Each wheel of a tracked pool cleaner turns on a fixed hollow stub, and this part keeps it from sliding off. Depths are from the stub's open end. The stub's bore is 19.3 mm there and 18.7 at a screw boss 30.3 mm down. The wheel's glass-filled nylon hub ends 0.3 mm short of the stub's end, is 28.5 mm inside and 33.7 outside, and turns at 29 rpm on a bush that ends flush with the stub. The side cover sends a round well down the same bore, 14.4 mm across at the stub's end and 13.4 at its foot, 27.8 mm deep; a 4 mm screw in the well goes on into the boss. Dragged sideways over a dry deck, the machine's 80 N puts 20 N on each wheel. It works in sandy water without grease, and 120,000 are used a year.

One screw already runs from the cover to the stub's boss, so the retainer should live on that screw too. That makes it a cup with a flange.

The cup reaches 30.3 mm down the stub. Its floor, 2.5 mm thick with a 4.4 mm hole, is clamped between the boss and the foot of the cover's well. Outside it grows from 18 to 19 mm and inside from 13.7 to 14.7, so it follows the taper of the stub and of the well and leaves the mould easily.

The flange is 40 mm across and 2.5 thick. It lies on the stub's end, stands 3 mm beyond the hub's rim and keeps 0.3 mm from the hub's end. Acetal suits it, since the nylon hub rubs on it wet and ungreased, though slowly and with only 20 N.

The part in build123d (millimetres):

```python
"""Wheel retainer. A cup that reaches down the hollow stub to its screw boss; a well of the side cover nests in it.
z = 0 is the cup's foot on the boss, 30.3 down from the stub's open end, and z points out of the stub."""

from build123d import *

CLEAR_4 = 4.4
STUB_X = 190.3
RETAINER_X = 160  # the face of the stub's screw boss; like the stub's end, measured from the machine's middle

deep = STUB_X - RETAINER_X
with BuildPart() as retainer:
    with BuildSketch(Plane.XZ):
        Polygon((CLEAR_4 / 2, 0), (8.4, 0), (9, 1), (9.5, deep), (20, deep), (20, deep + 2.5), (8.3, deep + 2.5), (7.35, deep + 1.2), (6.85, 2.5), (CLEAR_4 / 2, 2.5), align=None)
    revolve()

result = retainer.part
```
